- Sets where a press ram ends its downward stroke, anywhere from 25 to 75 mm.
- Datum: the shoulder on the ram's upper rod, where 20 mm steps down to an M14 × 1.5 thread. The thread rises 70 mm, and its first 3 mm are a relief.
- With the ram up, the cylinder cap's face is 75.5 mm below the shoulder.
- A soft ring, 34 mm outside and 6 thick, meets the cap. Its spigot, nominally 28 in diameter and 4 high, is pressed into the stop's underside.
- A lock nut 7 mm thick is jammed on top, with a spanner on each.
- Load: 1,962 N at every stroke, if no work stops the ram first.
- Turned by hand to set it. 3,000 a year.

For a 25 mm stroke the soft ring must hang 50.5 mm below the shoulder, so the stop is a sleeve that passes down over the rod. Less the ring's 6 mm, its 20.5 bore is 44.5 deep.

Above that come 13 mm of M14 thread, for a total length of 57.5. At the 75 mm setting the top stands 63 above the shoulder, which leaves exactly the 7 mm that the lock nut needs. At the shortest stroke the relief leaves about 10 mm of thread engaged. It bears roughly 10 MPa in shear.

The stop is turned from C45 and blackened. The body is 34 mm across, to match the ring, and gives fingers a round grip. A hexagon of 27, 12 high, holds the stop while the nut is jammed. The seat for the spigot is 28 × 4 and leaves 3 mm of wall.

On its own the stop leaves a finger trap: with the ram up, 25 to 75 mm stands open between ring and cap, and a stroke shuts it with up to 1,962 N. So the cylinder's designer is asked for a removable guard tube round the stop, of 38 bore and 3 wall, reaching 85 above the cap's face. At the 75 mm setting the ring's top stands at 81, so the ring never leaves it. Its foot goes 12.5 down over the cap's boss, which makes it 97.5 long, and an M4 set screw holds it there, so that it can't be lifted off without a key. The stop is nowhere wider than 34, which leaves 2 mm all round in the tube: enough to run free, and too little for a finger. The model doesn't have this tube yet, and the press must not run without it. The tube comes off for setting only with the air shut off and vented; the ram is then lifted by hand.

CAD program (CadQuery, mm):

```python
"""Stroke stop, upright: z = 0 is its underside, on which the soft ring seats.

At the 45 mm setting the rod's shoulder, the brief's datum, lies at z = 24.5.
"""

import math

import cadquery as cq

CHAMFER = 0.5
ARM_TOP = 239
STROKE = 75
ADJUST = 50
ROD_D = 20
RAM_UP = 45  # the stroke that the stop is set to
BARREL_L = 98
CAP_H = 24
CAP_BOSS_H = 12.5
STOP_THREAD = (14, 1.5)
STOP_SHOULDER = 428
STOP_D, STOP_L, BUFFER_H = 34, 45.5, 6  # the body is to run in a guard tube of 38 bore
STOP_HEAD_D, STOP_HEX, STOP_HEX_H = 30, 27, 12
BUFFER_SPIGOT_D = 28
BUFFER_SPIGOT_H = 4
BARREL_Z = ARM_TOP + CAP_H
CYLINDER_TOP = BARREL_Z + BARREL_L + CAP_H
STOP_Z = CYLINDER_TOP + CAP_BOSS_H + BUFFER_H
STOP_BORE, STOP_BORE_L = ROD_D + 0.5, STOP_SHOULDER - STOP_Z + RAM_UP - STROKE + ADJUST

head = (
    cq.Workplane("XY", origin=(0, 0, STOP_L))
    .circle(STOP_HEAD_D / 2)
    .extrude(STOP_HEX_H)
    .faces(">Z")
    .edges()
    .chamfer(CHAMFER)
    .intersect(
        cq.Workplane("XY", origin=(0, 0, STOP_L))
        .polygon(6, STOP_HEX / math.cos(math.pi / 6))
        .extrude(STOP_HEX_H)
    )
)

result = (
    cq.Workplane("XY")
    .circle(STOP_D / 2)
    .extrude(STOP_L)
    .edges("%CIRCLE")
    .chamfer(CHAMFER)
    .union(head)
    .faces("<Z")
    .workplane(origin=(0, 0, 0))
    .cboreHole(STOP_THREAD[0], STOP_BORE, STOP_BORE_L)
    .faces("<Z")
    .workplane(origin=(0, 0, 0))
    .hole(BUFFER_SPIGOT_D, BUFFER_SPIGOT_H)
)
```
